Four leads enter the dry electronics room of a spraying drone through one window, and this part closes the window round them.

- Window: 33 mm high, 11 mm wide, corner radius 4 mm, in a plastic wall 3 mm thick.
- Outside, a deck juts from this wall, its underside 2 mm below the window's top edge.
- Leads, from the top down: two motor leads of 7 mm, a signal lead of 3 mm and an aerial lead of 1.8 mm.
- The leads arrive with their plugs on, and the plugs are larger than the leads.
- It must stay put when a lead is tugged, and come out by hand for repairs.
- It meets spray mist, water-based farm chemicals and a garden hose, but no standing pressure.
- 1,500 a year.

A moulded EPDM plug suits water-based chemicals and weather, and lets one part seal both the window and the leads.

The plug's body is 3 mm thick like the wall, and 0.45 mm larger than the window on every side. Each hole has its lead's own diameter. Pressing the plug in therefore closes the rubber onto the leads, with no clamp. The two 7 mm holes sit 8.5 mm apart, which leaves 1.5 mm of rubber between them, and they keep 2 mm to the window's sides.

Lips 1.2 mm thick hold it in the wall. The outer one stands 1.2 mm past the window and takes a push. The inner one stands only 0.8 mm past it, so that it can be squeezed through.

Where the brief has the window, no such plug fits under the deck: its outer lip would reach 3.2 mm above the deck's underside, and the top motor lead 0.5 mm. The wall's designer is therefore asked to set the window 3.5 mm lower before either part is made, and the plug and its leads are drawn at that height. This leaves 0.3 mm over the lip and 3 mm over the lead, and the inner lip stays 1.7 mm above the room's floor.

Because the plugs are already on the leads, each hole is slit to the edge with a knife after moulding. The window then presses the slits shut.

The part in CadQuery (millimetres):

```python
"""Left seal: x up, z out of the room; the origin is the window's middle, on the wall's inner face."""

import cadquery as cq

WALL = 3
MOTOR_LEAD = 7
SMALL_LEAD = 3
COAX = 1.8
SIDE_SEAL = (33, 11)
SIDE_SEAL_Z = -2  # 3.5 lower than the brief's window, so that the outer lip clears the deck
SEAL_SQUEEZE = 0.45
SEAL_LEVELS = (9.5, 1, -6.5, -13.5)  # heights of the front motor, rear motor, signal and aerial leads, from the same level as SIDE_SEAL_Z, the window's middle


def lead_seal(size, r, holes):
    """A rubber plug with two lips, which its window squeezes onto the leads (x, y, d)."""

    def layer(more, z0, z1):
        return (
            cq.Workplane("XY", origin=(0, 0, z0))
            .rect(size[0] + 2 * more, size[1] + 2 * more)
            .extrude(z1 - z0)
            .edges("|Z")
            .fillet(r + more)
        )

    seal = (
        layer(SEAL_SQUEEZE, 0, WALL)
        .union(layer(1.2, WALL, WALL + 1.2))
        .union(layer(0.8, -1.2, 0))
    )
    # Each hole is slit to the edge with a knife, so that the leads go in with their plugs on
    for x, y, d in holes:
        seal = seal.cut(cq.Workplane("XY", origin=(x, y, -1.2)).circle(d / 2).extrude(WALL + 2.4))
    return seal


def side_seal(*leads):
    return lead_seal(SIDE_SEAL, 4, [(z - SIDE_SEAL_Z, 0, d) for z, d in zip(SEAL_LEVELS, (MOTOR_LEAD, MOTOR_LEAD, *leads))])


result = side_seal(SMALL_LEAD, COAX)
```
